To fit a patient's hips, each pelvis arm of an exoskeleton is moved sideways by a stainless M8 screw turned with a hex key. This part links arm and screw. Seen from the arm's flat back face, at its mid-height, the screw's axis runs along the arm 9.4 mm behind the face and 8 mm up. Two M4 screws come through the arm 6 mm below mid-height, 12 mm apart, and reach 9.5 mm beyond its back. The room behind the arm is 18.4 mm deep, from 15 below to 19 above mid-height. A harness strap pulls the arm inward with about 130 N. The setting changes with every patient, without regular greasing; 160 a year.

The thread is turned for every patient and seldom greased. Stainless on stainless would gall, so the nut is brass, which also mills and taps easily.

It is a block 24 mm long, 32 high and 17.4 deep, which leaves 1 mm of room behind, above and below. The M8 thread runs its whole length, three diameters, so 130 N wears it little and the arm does not rock on a short thread.

Two M4 threads, 6 mm below mid-height, fix the block against the arm's back. Solid metal of 8 mm remains between them and the M8 thread. They hold the block's flat face against the arm, and this stops it from turning with the screw. Set side by side, they also keep it from swivelling on that face, as the M8 screw pushes and pulls 14 mm above them.

The corners are rounded 6 mm, so the block can lie in a milled pocket without its corners being squared out.

The part in CadQuery (millimetres):

```python
"""Width nut. X points forward to the arm, whose back face lies at X = 22.4; Y runs along the arm from the nut's middle, and Z up from the arm's mid-height."""

import cadquery as cq

BEAM_T = 38
BAR_T = 16
BAR_PLAY = 0.1
BAR_X = BEAM_T - BAR_PLAY - BAR_T / 2
BAR_SKIM = 0.5
BAR_BACK = BAR_X - BAR_T / 2 + BAR_SKIM
NUT_L = 24
NUT_Z = (-14, 18)
NUT_BACK = 5
NUT_R = 6
NUT_SCREWS = [(-6, -6), (6, -6)]
WIDTH_SCREW = (13, 8)


def ahead(x):
    """Looks along +X; its points are (y, z)."""
    return cq.Workplane("YZ", origin=(x, 0, 0))


def aside(y):
    """Looks along -Y; its points are (x, z)."""
    return cq.Workplane("XZ", origin=(0, y, 0))


nut = (
    ahead(NUT_BACK)
    .center(0, sum(NUT_Z) / 2)
    .rect(NUT_L, NUT_Z[1] - NUT_Z[0])
    .extrude(BAR_BACK - NUT_BACK)
    .edges("|X")
    .fillet(NUT_R)
    .copyWorkplane(aside(-NUT_L / 2))
    .pushPoints([WIDTH_SCREW])
    .hole(8)
    .copyWorkplane(ahead(BAR_BACK))
    .pushPoints(NUT_SCREWS)
    .hole(4)
)

result = nut
```
